A pallet truck's lift turns a 60 mm tube, and levers on that tube push the rods that raise the fork tips. Two levers work as a pair at each fork, 52 mm apart, so we need 800 a year.

Take the tube's axis as datum, with the forks lowered:
- a 25 mm pin to the drive frame, 245 mm ahead and 60 above;
- a 25 mm pin to the push rod, 61 ahead and 55 below.

The rod presses its pin ahead with 37 kN per pair. The frame's pin answers with about 8.3 kN downward per pair. The levers swing through 27.5° and must not slip on the tube. With the forks lowered they pass a wall 119 to 125 mm ahead, whose opening reaches 74 above the axis.

Each lever takes 18.5 kN at the rod and 4.15 kN at the frame. All the forces lie in its plane, so a flat profile does: S355 plate, 12 mm thick, laser cut and welded to the tube.

- The 60.2 mm hole slides over the tube before welding. The two pin holes are reamed to 25 afterwards, so that each pair shares its axes.
- At the rod, 18,500 / (25 x 12) = 62 MPa of bearing pressure.
- The long arm tapers from a radius of 42 at the tube to 24 at the pin, as its bending moment does. Just outside the hub it is 78 high: 4,150 N x 210 mm / 12,170 mm³ = 72 MPa. The taper also takes it through the wall's opening with some 10 mm to spare.
- The short arm ends in a radius of 22, and a 12 mm fillet eases the corner between the arms.

The part in FreeCAD (millimetres):

```python
"""Lever plate."""

import math

import FreeCAD as App
import Part
from FreeCAD import Vector

FIT_UP = 0.2  # play of a welded tube or tab in its cut hole
LEVER_AXLE, LEVER_TIP, ROD_HEEL = (125, 117), (-120, 177), (64, 62)
MAIN_PIN_D = 25
LEVER_T = 12
TUBE_D = 60


def polar(r, degrees):
    return r * math.cos(math.radians(degrees)), r * math.sin(math.radians(degrees))


def less(point, origin):
    return point[0] - origin[0], point[1] - origin[1]


def at(point):
    """A point of the YZ profile, on the low face of the plate."""
    return Vector(-LEVER_T / 2, point[0], point[1])


def strap(a, ra, b, rb):
    """Two round ends and their common tangents."""
    along = math.degrees(math.atan2(b[1] - a[1], b[0] - a[0]))
    spread = math.degrees(math.acos((ra - rb) / math.dist(a, b)))
    pa = [at(a) + Vector(0, *polar(ra, along + turn)) for turn in (spread, 180, -spread)]
    pb = [at(b) + Vector(0, *polar(rb, along + turn)) for turn in (-spread, 0, spread)]
    outline = Part.Wire([
        Part.Arc(*pa).toShape(),
        Part.LineSegment(pa[2], pb[0]).toShape(),
        Part.Arc(*pb).toShape(),
        Part.LineSegment(pb[2], pa[0]).toShape(),
    ])
    return Part.Face(outline).extrude(Vector(LEVER_T, 0, 0))


def holes(d, *points):
    return [Part.makeCylinder(d / 2, LEVER_T, at(p), Vector(1, 0, 0)) for p in points]


tip, heel = less(LEVER_TIP, LEVER_AXLE), less(ROD_HEEL, LEVER_AXLE)

lever = strap((0, 0), 42, tip, 24).fuse(strap((0, 0), 41, heel, 22)).removeSplitter()

# inner corner between the two arms
across = [e for e in lever.Edges if e.BoundBox.XLength > LEVER_T / 2]
corner = min(across, key=lambda e: e.CenterOfMass.distanceToPoint(Vector(0, -60, -22)))
lever = lever.makeFillet(12, [corner])

lever = lever.cut(holes(TUBE_D + FIT_UP, (0, 0)) + holes(MAIN_PIN_D, tip, heel))

result = lever
Part.show(result)
```
